Two arms lift the working head of a mower, and each swings on a fixed, hardened pin of 39.92 mm. The pin passes through a steel boss bored to 48 mm and 75 mm long, which has a grease hole of 7 mm at its middle. Each boss needs a pair of bearings, so 320 pieces are used a year. Ram and ground push together load one boss with up to 52 kN. The swing is slow, from 15° down to 20° up, in dust and wet, with a grease gun as the only care.

Slow swinging under high load, with grease and some dirt, suits plain phosphor bronze better than rolling bearings, whose rollers would dent their tracks over so small an angle.

Each ring is 37 mm long. Two of them in a 75 mm boss leave a 1 mm gap in the middle, right under the grease hole, so the grease spreads round the pin without a groove cut in the bronze. The pressure is 52,000 / (2 × 37 × 40) = 17.6 MPa, which is easy for this bronze.

The outside is turned to 48.08 mm and pressed in with 0.08 mm of interference. The bore is turned to 40.08 mm, because pressing closes it to about 40.00 and leaves the pin its running play. All edges have 0.8 mm chamfers, which lead the ring in and keep it from scraping grease off the pin.

The part in FreeCAD (millimetres):

```python
"""Lift bush."""

import FreeCAD as App
import Part
from FreeCAD import Vector

AXLE_D = 40
TIGHT = 0.08
FORK_W = 74
LIFT_BUSH = (48, FORK_W / 2)


def sleeve(inner, outer, z0, z1, edge=0.5):
    """Half the section of a ring, its four edges broken."""
    a, b = inner / 2, outer / 2
    return [(a + edge, z0), (b - edge, z0), (b, z0 + edge), (b, z1 - edge), (b - edge, z1), (a + edge, z1), (a, z1 - edge), (a, z0 + edge)]


inner = AXLE_D + TIGHT
outer = LIFT_BUSH[0] + TIGHT
length = LIFT_BUSH[1]
edge = 0.8

points = [Vector(x, 0, z) for x, z in sleeve(inner, outer, 0, length, edge)]
section = Part.Face(Part.makePolygon(points + points[:1]))
result = section.revolve(Vector(0, 0, 0), Vector(0, 0, 1), 360)

Part.show(result)
```
